- Four long bolts hold a plastic bellows pump together. This part passes the pull of their heads to the pump's PP housing, which creeps under small, highly loaded spots.
- Datum: the floor of an annular recess in the housing's end, 22 mm deep, between a 99.6 mm boss and a 140.4 mm wall.
- Bolts: M8 x 160 cap screws, heads 13 mm across and 8 mm high, on a radius of 60 mm, 90° apart. The threads that they enter begin 136 mm beyond the datum.
- A cabinet wall stands 28 mm from the datum.
- Load: liquid at 5.5 bar pushes the housing off over a 96 mm circle and two 21 mm seals: 0.55 x 7,930 mm² = 4.4 kN.
- Acid fumes surround it; the pumped liquid doesn't reach it.
- 120 pieces a year.

Each bolt carries at least 4.4 / 4 = 1.1 kN. A bare head would press on 69 mm² of PP with 16 MPa, and the joint would slacken as the plastic crept. A stiff ring under all four heads spreads the same force over about 6,900 mm², or 0.6 MPa.

It is turned from hollow bar of stainless steel 316, then drilled and counterbored. Steel doesn't creep, and this grade stands up to the fumes better than plain steel.

- **Width:** 100 to 140 mm fills the recess with a little play. The bolts sit in the middle of that width, so they don't tip the ring.
- **Thickness:** 22 mm brings it flush with the housing.
- **Counterbores:** 14 mm wide and 8 mm deep, so the heads end flush, away from the cabinet wall. Under each head 14 mm of steel remains, and the bolts reach 160 - 14 - 136 = 10 mm into their threads.

CAD program (OpenSCAD, mm):

```openscad
// Tension ring.

$fn = 192;

TIE_CLEAR = 9;  // clearance hole for M8
TIE_R = 60;
TIE_SINK_D = 14;
TIE_SINK = 8;
RING_D = 140;
RING_BORE = 100;
RING_T = 22;
EDGE = 0.5;     // chamfer on the ring's edges
eps = 0.01;

// Half section of the ring: radius, height
module ring_section() {
    ri = RING_BORE / 2;
    ro = RING_D / 2;
    polygon([
        [ri + EDGE, 0],
        [ro - EDGE, 0],
        [ro, EDGE],
        [ro, RING_T - EDGE],
        [ro - EDGE, RING_T],
        [ri + EDGE, RING_T],
        [ri, RING_T - EDGE],
        [ri, EDGE]
    ]);
}

// Through hole with a counterbore from the top
module tie_hole() {
    translate([0, 0, -eps])
        cylinder(d = TIE_CLEAR, h = RING_T + 2 * eps);
    translate([0, 0, RING_T - TIE_SINK])
        cylinder(d = TIE_SINK_D, h = TIE_SINK + eps);
}

difference() {
    rotate_extrude() ring_section();
    for (i = [0 : 3])
        rotate([0, 0, 45 + 90 * i])
            translate([TIE_R, 0, 0])
                tie_hole();
}
```
